At 400 A this winding must pull in a plunger against a 3.1 N spring, and at 200 A it must leave it alone. It also carries the breaker's normal 40 A all day. The whole two-pole device may lose 9 W, and a heated strip already takes 1.8 W in each pole.

It goes round a 7 mm plastic tube, whose axis is the datum, inside a U-shaped steel yoke. The yoke's two legs are 16.1 mm apart inside. Its back is 7 mm wide and starts 6.6 mm behind the axis. The housing walls are 7.5 mm to either side.

The ends join two 7 mm wide copper strips behind the axis, flat from 4.2 to 12 mm back. Heights are from the lower leg's inner face: the lower strip's top is 4.85 mm down, the upper strip's underside 20.6 mm up. Annual quantity is 1,000,000.

Pull needs ampere-turns and low loss needs thick wire, and the yoke limits both. Copper wire of 2.5 mm in 4.5 turns is 14.65 mm long in the 16.1 mm gap; another turn would not fit. At 400 A it gives 1,800 ampere-turns, for an estimated pull of 6.8 N, against 2.2 N at 200 A. Both are to be tested.

About 180 mm of wire has 0.63 milliohm, so 40² x 0.00063 = 1.0 W.

The turns have a 7.5 mm bore, which clears the tube, and a 2.7 mm pitch, which leaves 0.2 mm of air between them. The half turn puts the two leads on opposite sides, so one passes each side of the yoke's back with 0.25 mm to spare.

Beside the yoke's back they turn away from each other and then across the strips. The last 2.8 mm is pressed to 4.9 x 1 mm, which keeps the wire's section and gives a flat face to weld.

The part in CadQuery (millimetres):

```python
"""Coil. Wound about Z; both leads leave toward +X, turn outward and across, and end in a flat that laps on its strip.

+X points back. Z = 0 is the wire's centre at the lower end of the winding, 1.8 mm above the lower leg's inner face.
"""

import cadquery as cq

COIL_WIRE = 2.5
COIL_R = 5
COIL_TURNS = 4.5
COIL_PITCH = 2.7
LEAD_RUN, LEAD_BEND, LEAD_TAPER, LEAD_FLAT = 4.1, 2.7, 3, (4.9, 1, 2.8)

X, Y, Z = cq.Vector(1, 0, 0), cq.Vector(0, 1, 0), cq.Vector(0, 0, 1)


def lead_points(root, way):
    """Knee, end of the outward bend, and end of the bend across."""
    knee = root + cq.Vector(LEAD_RUN, 0, 0)
    out = knee + cq.Vector(LEAD_BEND, 0, way * LEAD_BEND)
    across = out + cq.Vector(0, -way * LEAD_BEND, way * LEAD_BEND)
    return knee, out, across


width, t, length = LEAD_FLAT

helix = cq.Wire.makeHelix(COIL_PITCH, COIL_TURNS * COIL_PITCH, COIL_R, lefthand=True)
turns = helix.rotate(cq.Vector(0, 0, 0), Z, -90).Edges()[0]
first, last = turns.startPoint(), turns.endPoint()
knee0, out0, across0 = lead_points(first, -1)
knee1, out1, across1 = lead_points(last, 1)

# One run of wire, from the tip of the lower lead to the tip of the upper one
path = cq.Wire.assembleEdges(
    [
        cq.Edge.makeTangentArc(across0, -Y, out0),
        cq.Edge.makeTangentArc(out0, Z, knee0),
        cq.Edge.makeSpline([knee0, first], tangents=[-X, turns.tangentAt(0)]),
        turns,
        cq.Edge.makeSpline([last, knee1], tangents=[turns.tangentAt(1), X]),
        cq.Edge.makeTangentArc(knee1, X, out1),
        cq.Edge.makeTangentArc(out1, Z, across1),
    ]
)

result = (
    cq.Workplane(cq.Plane(across0, X, -Y))
    .circle(COIL_WIRE / 2)
    .sweep(path, transition="transformed")
)

for tip, direction in ((across0, Y), (across1, -Y)):
    end = cq.Plane(tip, X, direction)
    taper = (
        cq.Workplane(end)
        .circle(COIL_WIRE / 2 - 0.01)
        .workplane(offset=LEAD_TAPER)
        .moveTo(0, (COIL_WIRE - t) / 2)
        .rect(width, t)
        .loft()
    )
    flat = (
        cq.Workplane(end)
        .workplane(offset=LEAD_TAPER)
        .moveTo(0, (COIL_WIRE - t) / 2)
        .rect(width, t)
        .extrude(length)
    )
    result = result.union(taper).union(flat)
```
